- Narrows the cable entry of a 660 V indoor breaker in front of a connected terminal, to keep fingers from live metal. It is fitted after the cable has been bolted on.
- Datum: the terminal's front face and the entry's centre line.
- Entry: 42 mm wide at the cover, which closes it 49 mm in front of the datum; 36.9 mm wide at the datum.
- Grooves in both side walls run from the cover to 14 mm behind the datum. Across both, they measure 47.6 mm at the mouth and 46.3 mm at the floor; their width falls from 3 to 1.7 mm.
- Conductor: an M10 lug or a 30 mm flat bar. It needs a passage 36 mm wide, reaching 25 mm in front of the datum.
- Six in each breaker, 36,000 a year.

The cable is already in place when the shield goes in, so a closed hole is ruled out. I make a flat plate with a slot open toward the back, which slides down its grooves and over the conductor.

The slot is 36 mm wide and ends 25 mm in front of the terminal face, as the lug needs. The solid part above it closes the rest, so the opening in front of the terminal shrinks from 49 to 25 mm.

That alone does not keep fingers out. With a flat bar 5 mm thick, 20 mm stay open in front of the bar and 14 mm behind it, and a 12 mm finger passes either gap to live metal. The plate cannot close them and still slide over the lug, so a closed panel round the breaker has to keep fingers out. I ask the writer of the breaker's instructions to demand one with no opening of 12 mm or more, which is opened only with a tool and with the supply off. The model's notes repeat this demand.

Beside the slot stand two legs 5 mm wide. At the terminal face the entry is 36.9 mm wide, so about 4.6 mm of each leg lies in its groove.

Pressboard insulates and is simply punched from sheet. At 1.5 mm thick and 46 mm wide it still has 0.2 to 0.3 mm of play at the narrow floor of the grooves. The front edge stops 0.1 mm short of the cover, which keeps the shield in.

The model, in build123d:

```python
"""Terminal shield. Slides in over the connected cable.

It narrows the entry, but does not keep fingers out alone. The breaker's instructions must demand a closed panel
with no opening of 12 mm or more, which is opened only with a tool and with the supply off.

x = 0 is the entry's centre line. y runs toward the back, and the terminal's front face is at y = BAR_Y.
"""

from build123d import *

SEAM = 67
OPENING_END = 130
BAR_Y = 116
SHIELD_HALF = 23
SHIELD_T = 1.5
LUG_ROOM = (36, 25)


def both_sides(half):
    """A whole outline from its right half."""
    return [*half, *[(-c[0], *c[1:]) for c in reversed(half)]]


slotted = lambda half, back, slot, floor: both_sides([(half, SEAM + 0.1, 1), (half, back, 1), (slot / 2, back, 1), (slot / 2, floor, 1)])
TERMINAL_SHIELD = slotted(SHIELD_HALF, OPENING_END, LUG_ROOM[0], BAR_Y - LUG_ROOM[1])


def profile(corners, plane=Plane.XY):
    """A face from corners (x, y) or (x, y, radius), whose normal is the plane's."""
    with BuildSketch() as sketch:
        with BuildLine():
            FilletPolyline([c[:2] for c in corners], radius=[(*c, 0)[2] for c in corners], close=True)
        make_face()
    face = sketch.face()
    return plane.location * (face if face.normal_at().Z > 0 else -face)


with BuildPart() as shield:
    extrude(profile(TERMINAL_SHIELD), SHIELD_T)

result = shield.part
```
